Tubular struts brace the roof and floor of a moving simulator cabin. Each end of a strut needs something that stands up from the plate and holds it.

- Plate: 8, 12 or 15 mm aluminium with an 11 mm hole. An M10 × 30 bolt comes through it from the far side. That hole's axis and the plate's face are the datum.
- Strut end: a flat eye, 16 mm thick, with an 11 mm hole. Its near face lies 15 mm beside the datum axis, and its hole 48 mm above the plate. An M10 × 35 bolt holds it.
- Load: allow 1 kN along the strut, in push or pull, with constant shaking.
- The struts leave the plates at many different angles, and one pattern should serve them all.
- 48 a year.

One small block can serve every strut, if it is free to turn about its foot bolt before that is tightened. So the post is a square bar with one thread up its middle and one across.

The bar is 30 mm square, which puts its side face where the eye needs it, 15 mm from the axis. It is 64 mm tall, with the cross thread at 48 mm. The foot thread is 24 mm deep, enough for the 22 mm that the bolt reaches through the thinnest plate, and its drill point ends about 10 mm below the cross hole.

At 1 kN the foot bends with 48 N m, or 11 MPa. The bolt, drawn to about 21 kN, keeps the foot closed up to 21,000 × 0.005 = 105 N m.

6061-T6 bar is sawn and tapped twice. No other cut is needed.

The part in OpenSCAD (millimetres):

```openscad
// Strut post.

$fn = 96;

PITCH = 1.5;  // M10
POST_W = 30;
POST_H = 64;
POST_PIN = 48;
HOLE_D = 10;
HOLE_DEEP = 24;
run_out = 4;
eps = 0.5;

// What drills and taps take away, drill points included.
module drill(d, deep, pitch) {
    // Diameter and depth of the drilled hole; a tapped one is drilled run_out pitches past its thread.
    core_d = d - pitch;
    core_deep = deep + run_out * pitch;

    rotate_extrude()
        polygon([
            [0, -eps],
            [d / 2, -eps],
            [d / 2, deep],
            [core_d / 2, deep],
            [core_d / 2, core_deep],
            [0, core_deep + 0.3 * core_d]
        ]);
}

difference() {
    translate([-POST_W / 2, -POST_W / 2, 0])
        cube([POST_W, POST_W, POST_H]);

    drill(HOLE_D, HOLE_DEEP, PITCH);

    // Pin hole, threaded right through
    translate([0, 0, POST_PIN])
        rotate([0, -90, 0])
            cylinder(d = HOLE_D, h = POST_W + 2 * eps, center = true);
}
```
